- Product: a talking robot with its own speaker and motors. Each of its two microphones should hear the room through its port, not the housing's rattle or the sound inside the head. Design what holds and seals the capsule.
- Capsule: a can 6 mm across and 2.7 mm high. A dust cloth 4.4 mm across and 0.2 mm thick covers the sound hole in its front; nothing may press on it. Solder pads and leads are at the back.
- Pocket in the housing: 8.3 mm across, 3 mm deep, with a 1.5 mm port in the middle of its floor.
- Behind it a bracket presses forward with a ring of 6.4 mm inside and 8.5 mm outside. The ring's face stops 4.0 mm from the pocket's floor.
- The capsule goes in by hand and must stay in while the bracket is fitted.
- Quantity: 40,000 a year.

A soft sleeve can hold, seal and isolate at once, so I press it in silicone, which keeps its spring under lasting squeeze.

It is 4.6 mm high, and the bracket leaves 4.0 mm. The 0.6 mm of squeeze seals the front against the pocket's floor round the port. At 8.5 mm outside it also grips the 8.3 mm pocket.

The bore is 5.6 mm, 0.4 mm under the can, so sound can't creep past the capsule. Behind the can a lip stands 0.3 mm inward and keeps it in place during assembly; silicone stretches over the can as it goes in. The back stays open for the leads.

The front wall is 1.3 mm thick with a 1.5 mm port. Behind the port a recess 4.8 mm wide and 0.5 mm deep leaves the cloth free.

The part in CadQuery (millimetres):

```python
"""Microphone boot. Grips the capsule's can, closes behind it with a lip, and leaves its cloth free."""

import cadquery as cq

LEAD = 0.4  # lead-in chamfers
ELECTRET_MIC_D = 6  # diameter of the can
ELECTRET_MIC_H = 2.7  # height of the can, without terminals and cloth (0.2)
ELECTRET_MIC_FELT = 4.4  # diameter of the dust cloth
MIC_PORT = 1.5
BOOT_D = 8.5
BOOT_H = 4.6
BOOT_FACE = 1.3
BOOT_GRIP = 0.4
BOOT_LIP = 0.3


def turned(profile):
    """A profile of (radius, z), revolved."""
    return cq.Workplane("XZ").polyline(profile).close().revolve(360, (0, 0, 0), (0, 1, 0))


outside, bore, cloth, port = BOOT_D / 2, (ELECTRET_MIC_D - BOOT_GRIP) / 2, ELECTRET_MIC_FELT / 2 + 0.2, MIC_PORT / 2
back, lip = -BOOT_FACE - ELECTRET_MIC_H, bore - BOOT_LIP
boot = turned([(port, 0), (outside - LEAD, 0), (outside, -LEAD), (outside, -BOOT_H), (bore, -BOOT_H), (lip, BOOT_LIP - BOOT_H), (lip, back), (bore, back),
               (bore, -BOOT_FACE), (cloth, -BOOT_FACE), (cloth, 0.5 - BOOT_FACE), (port, 0.5 - BOOT_FACE)])

result = boot
```
